Behind the 1.2 mm polycarbonate skin of a drone's belly, something must hold the screws of a slim draw latch or its keeper, which pull with up to 200 N along the skin. Two M2.5 × 6 screws stand 7 mm apart, 3.5 mm each side of the datum, and pass a 0.8 mm base and 2.8 mm holes in the skin. Half of these places cannot be reached once the fuselage is closed; each sees damp and -15 to 50 °C, and allows a piece up to 20 × 12 mm and 4 mm deep; a year's aircraft take 400.

Loose nuts are ruled out, since half of them could not be reached later. A bonded plate with its own threads stays in place when the latch is changed.

It is aluminium 6061, 2.5 mm thick, laser-cut, then drilled and tapped M2.5 in a jig. That gives more than five turns of thread at 0.45 mm pitch. The screw reaches about 5 mm below the skin's outer face, so it passes right through the plate.

On the skin alone, 100 N per screw would bear on 2.5 × 1.2 mm of plastic at 33 MPa. The plate's 15 × 8 mm face spreads the pull through adhesive at about 2 MPa.

Each thread's centre is 4 mm from the nearest edges, and the corners are rounded to 3 mm. The outline is symmetrical, so the plate cannot be fitted the wrong way round.

The part in FreeCAD (millimetres):

```python
"""Nut plate."""

import FreeCAD as App
import Part
from FreeCAD import Vector

BELLY_SCREW_PITCH = 7
NUT_PLATE = (15, 8, 2.5)
BELLY_SCREWS = [(way * BELLY_SCREW_PITCH / 2, 0) for way in (-1, 1)]


def make_nut_plate():
    # Bonded inside the skin, behind each belly latch and each keeper; tapped M2.5
    length, width, thick = NUT_PLATE
    plate = Part.makeBox(length, width, thick, Vector(-length / 2, -width / 2, -thick / 2))
    corners = [e for e in plate.Edges if e.BoundBox.ZLength > thick / 2]
    plate = plate.makeFillet(3, corners)
    holes = [Part.makeCylinder(1.25, thick + 2, Vector(x, y, -thick / 2 - 1)) for x, y in BELLY_SCREWS]
    return plate.cut(holes)


result = make_nut_plate()
Part.show(result)
```
